A hoist motor lifts its own brake: its conical rotor is drawn 1.5 mm into the stator when the current comes on. Needed is the rotor's iron core, into which an aluminium cage will be cast.

- Stator: 120 mm long, 36 slots, four poles; its bore tapers from 73.65 to 53.65 mm radius. The core stands level with it at rest, moves toward the narrow end, and must then keep 0.4 mm of air
- Shaft: ground seat of 44.04 mm, 120 mm long, with a 49 mm collar at the wide end
- Brake spring: 44 mm inside and 56 mm outside, pressing on the narrow end with 607 N, or 647 N with the brake lifted
- Cage: its end rings lie on both faces, from 43 mm radius outward
- 1380 rpm; 31 N m running, 75 N m at starting
- 2000 a year

The air gap sets the cone. Moving 1.5 mm on a slope of 20 in 120 mm closes the gap by 0.25 mm, so the core is made 0.65 mm smaller in radius than the stator: 73 mm at one end and 53 mm at the other. That leaves 0.40 mm when it is pulled in.

It is a stack of stamped electrical steel, which limits eddy currents, turned to the cone afterwards. All sheets share one slot pattern. The 28 slots are 3.5 mm wide and run from 44 mm radius out past the widest part, so they are open along the whole cone.  Their number differs from the stator's 36, because equal numbers could lock the rotor at standstill.

Inside the slots, 22 mm of solid ring is left. It carries the flux, and gives the spring a flat seat clear of the cage. The 44 mm bore is 0.04 mm tight on the shaft.

The model, in CadQuery:

```python
"""Hoist rotor core."""

import cadquery as cq

core = (38, 158)
cone = (73, 53)
bars = 28
bar_w = 3.5
cage_r = 43
seat_d = 44

start, end = core
slot_length = cone[0] - cage_r

rotor_slots = (
    cq.Workplane("XY", origin=(0, 0, start))
    .polarArray(cage_r + 1 + slot_length / 2, 180 / bars, 360, bars)
    .rect(slot_length, bar_w)
    .extrude(end - start)
)

result = (
    cq.Workplane("XZ")
    .polyline([(seat_d / 2, start), (cone[0], start), (cone[1], end), (seat_d / 2, end)])
    .close()
    .revolve(360, (0, 0, 0), (0, 1, 0))
    .cut(rotor_slots)
)
```
